Turned at 58 rpm with 8.7 N m, this screw drives a plastic nut, and a brass safety nut that runs idle behind it, with a Tr16 x 4 right-hand thread and carries 6,000 N in compression or 4,000 N in tension. From its tail end it takes an M10 lock nut and washer up to 14.1 mm, a thrust bearing of 12 mm bore to 30 mm, a spacer and a 12 mm hub to 67 mm with a 4 x 4 x 20 key centred at 50.5 mm, and a bearing of 15 mm bore to 74 mm, all clamped together; the nuts sweep from 84 to 334 mm, and an M6 screw holds a stop ring at the far end, 338.5 mm out. Someone must be able to hold the screw from the tail while the lock nut is tightened to 15 N m. The shop makes 20,000 a year and can't roll threads.

The stack of bearings and hub slides on from the tail, so the diameters step up from 10 to 12, 15 and a 17 mm shoulder, which everything is clamped against. I turn it from C45 bar and cut the thread, then polish its flanks, because they run on plastic.

Under push the thinnest part in the load's way is the 11.2 mm relief behind the thread: 6,000 / 98.5 mm² = 61 MPa, with 32 MPa of torsion. Pull goes through the M10 tail, but its own nut loads it more: 15 N m draws it with about 15 / (0.2 x 0.010 m) = 7,500 N, or 144 MPa on 52 mm² of core. At full travel 219 mm of the 11.5 mm root lies free between shoulder and nut. Euler's 37 kN would mean 357 MPa on its 104 mm², more than the 305 MPa at which normalised C45 yields, so Johnson's formula applies: 305 x (1 - 305 / (4 x 357)) = 240 MPa. It would buckle at about 25 kN, four times the push.

A 5 mm hexagon socket in the tail takes the key that holds against the spanner. The keyway is 2.5 mm deep. Both thread ends have 45° cones that reach past the root, so no feather edge is left to scrape the nut. The tip is tapped M6, 10 mm deep.

The part in FreeCAD (millimetres):

```python
"""Lead screw."""

import math
import FreeCAD as App
import Part
from FreeCAD import Vector

STROKE = 200
OVERRUN = 3.5  # from each end of the stroke to its hard stop
DRAFT = 1
LEAD_IN = 0.5
GEAR_X = 60
FACE = 12
HUB_X = GEAR_X - FACE / 2
HUB_L = 32
KEY_W = 4
KEY_L = 20
KEY_X = 69.5
KEY_FOOT = 3.5
FRONT_W = 7
LEAD = 4
SCREW_D = 16
SCREW_ROOT = 11.5
THREAD_PLAY = 0.1
THREAD_CHAMFER = 2.4
SCREW_X, TAIL_D, TAIL_L, JOURNAL, FRONT_JOURNAL, SHOULDER_D = 19, 10, 14.6, 12, 15, 17
TAIL_KEY, TAIL_KEY_L, TAIL_HOLE_L = 5, 6, 8  # a hexagon key holds the screw while the tail nut is tightened to 15 N m
SHOULDER = HUB_X + HUB_L + FRONT_W - SCREW_X
NUT_HOME = 112
NUT_L = 41
FRONT_FROM = SHOULDER - FRONT_W + 0.3
GUIDE_X = NUT_HOME + STROKE + NUT_L + OVERRUN
GUIDE_SEAT = 1
SCREW_L, RELIEF_D, TIP_TAP = GUIDE_X + GUIDE_SEAT - SCREW_X, 11.2, 10
RELIEF_FROM, THREAD_FROM, THREAD_TO = SHOULDER + 3, SHOULDER + 9, SCREW_L - 1.5


def lean(length, angle=DRAFT):
    return abs(length) * math.tan(math.radians(angle))


def turned(points):
    """An outline of (radius, z) revolved about z."""
    outline = Part.makePolygon([Vector(r, 0, z) for r, z in points + points[:1]])
    return Part.Face(outline).revolve(Vector(0, 0, 0), Vector(0, 0, 1), 360)


def thread_grooves(root_r, open_r, root_w, flank, lead, first, turns):
    """A right-handed groove; it crosses +x at z = first, plus whole leads."""
    open_w = root_w + 2 * lean(open_r - root_r, flank)
    corners = [(root_r, 0, -root_w / 2), (open_r, 0, -open_w / 2), (open_r, 0, open_w / 2), (root_r, 0, root_w / 2)]
    profile = Part.makePolygon([Vector(*c) for c in corners + corners[:1]])
    helix = Part.Wire(Part.makeLongHelix(lead, turns * lead, root_r, 0))
    groove = helix.makePipeShell([profile], True, True)
    # starts a quarter turn on, clear of the seam of the turned body
    groove.rotate(Vector(0, 0, 0), Vector(0, 0, 1), 90)
    return groove.translated(Vector(0, 0, first + lead / 4))


THREAD_TIP = round(LEAD / 2 + THREAD_PLAY - 2 * lean(SCREW_D / 2 - LEAD / 4 - SCREW_ROOT / 2, 15), 2)  # width at the root of the Tr16 x 4 groove

tail, seat, front, shoulder, major, relief, key = (d / 2 for d in (TAIL_D, JOURNAL, FRONT_JOURNAL, SHOULDER_D, SCREW_D, RELIEF_D, TAIL_KEY))
socket = [(0, TAIL_HOLE_L + 1.5), (key, TAIL_HOLE_L), (key, 0.9), (key + LEAD_IN, 0)]
journals = [(tail - 1, 0), (tail, 1), (tail, TAIL_L), (seat - LEAD_IN, TAIL_L), (seat, TAIL_L + LEAD_IN), (seat, FRONT_FROM),
            (front - LEAD_IN, FRONT_FROM), (front, FRONT_FROM + LEAD_IN), (front, SHOULDER)]
body = [(shoulder, SHOULDER), (shoulder, RELIEF_FROM), (relief, RELIEF_FROM), (relief, THREAD_FROM), (major, THREAD_FROM + THREAD_CHAMFER),
        (major, THREAD_TO - THREAD_CHAMFER)]
floor = SCREW_L - TIP_TAP
tip = [(relief, THREAD_TO), (relief, SCREW_L - 0.2), (relief - 0.2, SCREW_L), (3, SCREW_L), (3, floor), (2.5, floor), (2.5, floor - 3), (0, floor - 4.5)]
screw = turned(socket + journals + body + tip)

corner_r = (key + 0.03) / math.cos(math.radians(30))
hexagon = Part.makePolygon([Vector(corner_r * math.cos(math.radians(60 * k)), corner_r * math.sin(math.radians(60 * k)), 0) for k in (0, 1, 2, 3, 4, 5, 0)])
screw = screw.cut(Part.Face(hexagon).extrude(Vector(0, 0, TAIL_KEY_L)))

slot_r = KEY_W / 2
low = KEY_X - SCREW_X - KEY_L / 2 + slot_r
high = KEY_X - SCREW_X + KEY_L / 2 - slot_r
a, b = Vector(slot_r, KEY_FOOT, low), Vector(slot_r, KEY_FOOT, high)
c, d = Vector(-slot_r, KEY_FOOT, high), Vector(-slot_r, KEY_FOOT, low)
slot = Part.Wire([
    Part.LineSegment(a, b).toShape(),
    Part.Arc(b, Vector(0, KEY_FOOT, high + slot_r), c).toShape(),
    Part.LineSegment(c, d).toShape(),
    Part.Arc(d, Vector(0, KEY_FOOT, low - slot_r), a).toShape(),
])
screw = screw.cut(Part.Face(slot).extrude(Vector(0, KEY_W, 0)))

turns = math.ceil((THREAD_TO - THREAD_FROM) / LEAD) + 1
screw = screw.cut(thread_grooves(SCREW_ROOT / 2, major + 0.3, THREAD_TIP, 15, LEAD, THREAD_FROM - LEAD, turns))

result = screw
Part.show(result)
```
